- Job: grip the neck of a ceramic cooker bowl, and carry the lid's hinge and two folding shelves without a hole in the ceramic.
- Datum: the bowl's axis; angles from the rear, seen from above, clockwise positive.
- Neck: 651 mm diameter, 1% either way, 34 mm high, wrapped in 3 mm felt that wants 10 to 20% squeeze.
- Eight M8 weld studs point outward at ±51°, ±56°, ±138° and ±143°. The shelves' feet begin at ±48.5°.
- A hinge strap, 30 mm high, lies on the outside over ±33°.
- An M8 x 60 screw with nut tightens it at 3 Nm. The screw lies tangentially at −39°, 348 mm from the axis.
- Load: 410 N from the lid, 100 N from each shelf, and 115 Nm of twist at the hinge.
- Outdoors, on a hot neck. 2,000 a year.

The neck's circumference may vary by 20 mm either way, so the band is an open hoop with two bent ears. A 24 mm gap leaves about 4 mm on the smallest bowl and 44 mm on the largest, which the screw still spans, with about 6 mm of thread in the nut.

The screw pulls about 1.9 kN at 3 Nm, 17.6 mm from the strip's middle. In a 30 x 4.76 mm strip that bends the ear to 290 MPa, so I take S355. The hoop then presses with at most 2π x 1.9 = 12 kN. At a friction of 0.3 it holds up to 3.5 kN, against 610 N of weight.

The inner radius of 328 mm squeezes the felt to 2.5 mm, or 17%. A height of 30 mm leaves a little room to set the band level on the neck.

The strip is laser-cut with its 8.2 mm stud holes. The ears are bent, the hoop is rolled, and the 9 mm ear holes are drilled last, so that they line up. It is powder-coated after the studs are welded, with their threads masked.

The model, in CadQuery:

```python
"""Lower band, about the bowl's axis, with its screw at +Y; the rear lies 39 degrees clockwise from there, seen from above (+Z)."""

from math import asin, atan, cos, degrees, hypot, radians, sin
import cadquery as cq

plate_t = 4.76
band_t = plate_t  # a stock gauge; the hinge strap doubles it where the lid twists it
lead_flat = 6.5  # between a rolled length and a bend
band_r = 328
band_h = 30
ear_gap = 24
ear_end = 13
ear_hole = 9
clamp_r = 348
lower_clamp = -39  # between hinge and shelf, so that tightening spreads neither
stud_hole = 8.2
shelf_angle = 97
bracket_studs = (41, 46)


def polar(r, angle):
    return r * sin(radians(angle)), r * cos(radians(angle))


shelf_studs = [side * shelf_angle + hand * a for side in (1, -1) for hand in (1, -1) for a in bracket_studs]
band_mid, ear_x = band_r + band_t / 2, (ear_gap + band_t) / 2
bend = 2.2 * band_t
ear_angle = degrees(asin((ear_x + bend) / hypot(band_mid + bend, lead_flat)) + atan(lead_flat / (band_mid + bend)))
ear_root = polar(band_mid + bend, ear_angle)[1] + polar(lead_flat, ear_angle)[0]
ear_top = clamp_r + ear_end


def skin(e):
    """Where one skin, e outside the middle of the sheet, leaves the hoop and where its bend begins."""
    x, y = polar(band_mid + e, ear_angle)
    dx, dy = polar(lead_flat, ear_angle - 90)
    return (x, y), (x + dx, y + dy)


(outer_x, outer_y), (outer_bend_x, outer_bend_y) = skin(band_t / 2)
(inner_x, inner_y), (inner_bend_x, inner_bend_y) = skin(-band_t / 2)
ear_out, ear_in = ear_x + band_t / 2, ear_x - band_t / 2

band = (
    cq.Workplane("XY")
    # outer skin, from the right ear round to the left
    .moveTo(ear_out, ear_top)
    .lineTo(ear_out, ear_root)
    .tangentArcPoint((outer_bend_x, outer_bend_y), relative=False)
    .lineTo(outer_x, outer_y)
    .threePointArc((0, -band_r - band_t), (-outer_x, outer_y))
    .lineTo(-outer_bend_x, outer_bend_y)
    .tangentArcPoint((-ear_out, ear_root), relative=False)
    .lineTo(-ear_out, ear_top)
    # inner skin, and back
    .lineTo(-ear_in, ear_top)
    .lineTo(-ear_in, ear_root)
    .tangentArcPoint((-inner_bend_x, inner_bend_y), relative=False)
    .lineTo(-inner_x, inner_y)
    .threePointArc((0, -band_r), (inner_x, inner_y))
    .lineTo(inner_bend_x, inner_bend_y)
    .tangentArcPoint((ear_in, ear_root), relative=False)
    .lineTo(ear_in, ear_top)
    .close()
    .extrude(band_h / 2, both=True)
)
band = band.edges("|X").edges(">Y").fillet(6)

for a in shelf_studs:
    angle = a - lower_clamp
    outward = cq.Plane(origin=(*polar(band_r, angle), 0), xDir=(0, 0, 1), normal=(*polar(1, angle), 0))
    band = band.cut(cq.Workplane(outward).circle(stud_hole / 2).extrude(2 * band_t, both=True))

band = band.cut(cq.Workplane("YZ", origin=(0, clamp_r, 0)).circle(ear_hole / 2).extrude(ear_gap, both=True))

result = band
```
